The leading face of a delivery robot's tower needs a cover that guests may lean on and a technician can take off. Heights are from the floor, y is rearward from the robot's middle. The tower's outline is 436 × 490 mm with 66 mm corners. Below, a rim ends at 282 and has room behind its edge for 40 mm tongues at x ±70. Side panels begin at y −178 and a cap at 988, which may be cut away round the camera. Two 20 mm posts at x ±177 have their front faces at y −218. The roof's top is at 992, with M4 nuts at x ±154, y −204. Cables behind the cover reach forward to y −211 within x ±108. A depth camera with its face at height 1,003, y −228 looks forward and 54° down through lenses at x −30, 2 and 29. A window 82 × 20 mm and 1.5 mm thick is glued to the back of the cover, square to the camera's line of sight and centred on it. The robot works indoors; 3,000 covers are needed a year.

The camera looks so steeply down that a flat face would hide its view. The panel therefore has a recess 252 mm wide, 28 mm deep at its head, under a brow that faces the way the camera looks. The recess runs out to nothing near the foot. At its deepest its inner face is at y −214, still 3 mm ahead of the cables. The middle of the panel reaches up into the cap to take in the brow.

It is moulded in ABS with 3 mm walls, front to back. The three apertures are cut along that same direction, 14.6 × 9 mm, so that they look round on the slanted brow and need no slide. But they run level through the slanted wall, and so come out further down the slope at its back. From the middle of the brow, at height 999, they would reach 11.2 mm down from the camera's line of sight, where the window reaches only 10 mm: a slit of 1.2 mm would stay open under it. The apertures therefore sit 1.5 mm higher, at 1,000.5, and the window covers them with 1.3 mm to spare.

Two tongues stand in the rim, and the panel swings up against the posts. Six hollow stays, at heights 330, 640 and 950, rest on the posts and pass a push into the frame. Two ledges lie on the roof; their slots are open to the rear, so the panel goes on from the front and two screws hold it. The ledges stand 40 mm deep in the mould, and with a level top and underside they would drag as it opens. The panel shrinks down as it cools and presses their underside onto the core, so that face needs draft too. The top therefore falls and the underside rises by 0.5° toward the rear, which leaves 2.3 mm at the tip; the screws draw down the 0.3 mm that this opens over the roof.

The part in CadQuery (millimetres):

```python
"""Front panel. Stands in the rim on two tongues, swings up against the front posts and is screwed to the roof from above."""

import math
import cadquery as cq

WIDTH = 436
LENGTH = 490  # front to rear
CORNER, SIDE_CROWN, FACE_CROWN = 66, 4, 3
CORNER_X, CORNER_Y = WIDTH / 2 - SIDE_CROWN - CORNER, LENGTH / 2 - FACE_CROWN - CORNER
FACE = LENGTH / 2
WALL, SEAM, DRAFT, EDGE_DRAFT = 3, 0.8, 1, 0.5  # walls and draft
INSIDE_R = WALL / 2
FAR = 300  # beyond the skin, in plan
APERTURES = (-30, 2, 29)
APERTURE_D, APERTURE_RISE = 14, 1.5  # the rise over the brow's middle keeps their rear ends covered by the window
RIM_Z, RIM_TOP = 249, 282
PANEL_Z = RIM_TOP + SEAM
CAP_Z = 988
CAP_TOP = 1035
PANEL_SEAM_Y = -179
RECESS_HALF, RECESS_TOP, RECESS_FOOT, RECESS_DEPTH, RECESS_R = 126, 1009, 295, 28, 22
RECESS_SIDE, RECESS_BROW, RECESS_LAND, RECESS_BLEND, RECESS_FADE = 14, 20, 2.5, 9, 345
BROW_Z = RECESS_TOP - RECESS_BROW / 2
PANEL_TOP = CAP_Z - SEAM
SIDES = (1, -1)
CLEAR = {3: 3.4, 4: 4.5, 5: 5.5, 6: 6.6, 8: 9}
SHEET = 1.9
ROOF_Z = 990
ROOF_TOP = ROOF_Z + SHEET
POST_W, POST_X, POST_Y = 20, 177, (-208, -10)
FRAME_FRONT = -220
PANEL_STAY_Z, PANEL_STAY_D, TONGUE_X, TONGUE_W, FRONT_LEDGE = (330, 640, 950), 9, 70, 40, (154, -204)
FRONT_LEDGE_W, FRONT_LEDGE_FALL = 24, 0.35  # draft takes so much from a ledge's top and from its underside by the tip


def tan(degrees):
    return math.tan(math.radians(degrees))


def rounded(w, h, r):
    """A rounded rectangle."""
    return cq.Sketch().rect(w, h).vertices().fillet(r)


def plan(inset, z):
    """The outline seen from above: four crowned faces that run tangent into four round corners."""
    r = CORNER - inset
    side, face = 2 * math.atan(SIDE_CROWN / CORNER_Y), math.pi / 2 - 2 * math.atan(FACE_CROWN / CORNER_X)

    def on(a, sx, sy):
        return (sx * (CORNER_X + r * math.cos(a)), sy * (CORNER_Y + r * math.sin(a)))

    middle = math.pi / 4
    return (
        cq.Workplane("XY", origin=(0, 0, z))
        .moveTo(*on(side, 1, -1))
        .threePointArc((WIDTH / 2 - inset, 0), on(side, 1, 1))
        .threePointArc(on(middle, 1, 1), on(face, 1, 1))
        .threePointArc((0, FACE - inset), on(face, -1, 1))
        .threePointArc(on(middle, -1, 1), on(side, -1, 1))
        .threePointArc((inset - WIDTH / 2, 0), on(side, -1, -1))
        .threePointArc(on(middle, -1, -1), on(face, -1, -1))
        .threePointArc((0, inset - FACE), on(face, 1, -1))
        .threePointArc(on(middle, 1, -1), on(side, 1, -1))
        .close()
    )


def column(inset, z0, z1):
    """The plan, drawn from z0 up to z1."""
    return plan(inset, z0).extrude(z1 - z0)


def recess(grow):
    """The tall recess of the sensor face: deepest under its brow, running out at its foot."""
    side, brow = (grow * math.hypot(1, run / RECESS_DEPTH) for run in (RECESS_SIDE, RECESS_BROW))
    lean = (RECESS_DEPTH + 0.2) / (RECESS_TOP - RECESS_BROW - RECESS_FOOT)
    sections = []
    for f in (-1, 1.2):
        half, top = RECESS_HALF - f * RECESS_SIDE + side, RECESS_TOP - f * RECESS_BROW + brow
        section = rounded(2 * half, top, RECESS_R - 8 * f + grow)
        sections.append(section.moved(cq.Location(cq.Vector(0, top / 2, FACE - f * RECESS_DEPTH))))
    floor = cq.Plane((0, grow - FACE - 0.2, RECESS_FOOT), (1, 0, 0), (0, -1, lean))
    behind = cq.Workplane(floor).rect(2 * FAR, 2 * CAP_TOP).extrude(-FAR)
    return (
        cq.Workplane("XZ")
        .placeSketch(*sections)
        .loft(ruled=True)
        .cut(behind)
        .faces(">Y")
        .edges()
        .fillet(RECESS_BLEND + grow)
    )


def brow_tongue():
    """Where the front panel reaches up into the cap."""
    outline = rounded(2 * (RECESS_HALF + RECESS_LAND + 2), 2 * (40 + RECESS_LAND), RECESS_R + RECESS_LAND)
    return cq.Workplane("XZ", origin=(0, -FACE + 45, RECESS_TOP - 40)).placeSketch(outline).extrude(60)


def front_form(inset):
    """The front panel's outside (0) or the room behind it (WALL)."""
    hollow = recess(inset)
    form = column(inset, RECESS_FADE if inset else RIM_Z - 40, CAP_TOP + 40).cut(hollow)
    if inset:  # the inside corner behind the recess's edge is rounded down to where it flattens out
        rim = cq.selectors.BoxSelector((-CORNER_X, -FACE, RECESS_FADE + 0.1), (CORNER_X, 0, CAP_TOP))
        form = form.faces("<Y").edges(rim).fillet(INSIDE_R)
        form = form.union(column(inset, RIM_Z - 40, RECESS_FADE).cut(hollow))
    return form


def panel_outline(z0, z1, y):
    """What lies ahead of y between two heights; its edges have draft."""
    return cq.Workplane("XZ", origin=(0, y, (z0 + z1) / 2)).rect(2 * FAR, z1 - z0).extrude(90, taper=EDGE_DRAFT)


def boss(place, d, length, skin):
    """A round stay that grows from its end face back into a curved wall, and stops within it."""
    cone = cq.Solid.makeCone(d / 2, d / 2 + length * tan(EDGE_DRAFT), length, cq.Vector(*place), cq.Vector(0, -1, 0))
    return cq.Workplane(obj=cone).intersect(skin)


def boss_hole(place, d, depth, draft):
    """A round hole with draft, from a boss's end face forward."""
    cone = cq.Solid.makeCone(d / 2, d / 2 - depth * tan(draft), depth, cq.Vector(*place), cq.Vector(0, -1, 0))
    return cq.Workplane(obj=cone)


FRONT_BOSSES = [(s * POST_X, POST_Y[0] - POST_W / 2, z) for s in SIDES for z in PANEL_STAY_Z]


def band(outer, inner):
    """What lies between two insets from the tower's skin."""
    return column(outer, RIM_Z, CAP_TOP).cut(column(inner, RIM_Z, CAP_TOP))


def front_outline(x, width, z0, z1, y=FRAME_FRONT):
    """What lies ahead of y within these limits; its edges have draft."""
    length = FACE + y
    flare = 2 * length * tan(EDGE_DRAFT)
    return (
        cq.Workplane("XZ", origin=(x, y, (z0 + z1) / 2))
        .rect(width, z1 - z0)
        .workplane(offset=length)
        .rect(width + flare, z1 - z0 + flare)
        .loft(ruled=True)
    )


part = (
    panel_outline(PANEL_Z, PANEL_TOP, PANEL_SEAM_Y)
    .union(brow_tongue())
    .intersect(front_form(0))
    .cut(front_form(WALL))
)
within = column(WALL / 2, PANEL_Z, PANEL_TOP)

# hollow stays, tongues and ledges
for p in FRONT_BOSSES:
    part = part.union(boss(p, PANEL_STAY_D, 25, within)).cut(boss_hole(p, PANEL_STAY_D - 3.6, 12, 0.6))

tongue, root = band(WALL + 0.4, WALL + 2.4), band(WALL - 1, WALL + 1)
for s in SIDES:
    x, y = s * FRONT_LEDGE[0], FRONT_LEDGE[1]
    part = (
        part
        .union(front_outline(s * TONGUE_X, TONGUE_W - 0.4, PANEL_Z + 0.5, PANEL_Z + 4).intersect(root))
        .union(front_outline(s * TONGUE_X, TONGUE_W - 0.4, PANEL_Z - 7, PANEL_Z + 4).intersect(tongue))
        .union(front_outline(x, FRONT_LEDGE_W, PANEL_TOP - 4, PANEL_TOP - 0.5).intersect(root))
        .union(front_outline(x, FRONT_LEDGE_W, PANEL_TOP - 4, ROOF_TOP + WALL - 0.2).intersect(tongue))
    )
    ledge = front_outline(x, 22, ROOF_TOP + FRONT_LEDGE_FALL, ROOF_TOP + WALL - FRONT_LEDGE_FALL, y + 6)
    part = part.union(ledge.intersect(column(WALL + 1, RIM_Z, CAP_TOP)))
    slot = (
        cq.Workplane("XY", origin=(x, y + 10, ROOF_TOP))
        .placeSketch(rounded(CLEAR[4], 20 + CLEAR[4] + 1, 2.2))
        .extrude(WALL)
    )
    part = part.cut(slot)

for x in APERTURES:  # the three apertures of the upper camera, in the brow
    aperture = (
        cq.Workplane(cq.Plane((x, -FACE, BROW_Z + APERTURE_RISE), (1, 0, 0), (0, 1, 0)))
        .placeSketch(rounded(APERTURE_D + 0.6, 9, 4.4))
        .extrude(RECESS_DEPTH, taper=DRAFT)
    )
    part = part.cut(aperture)

result = part
```
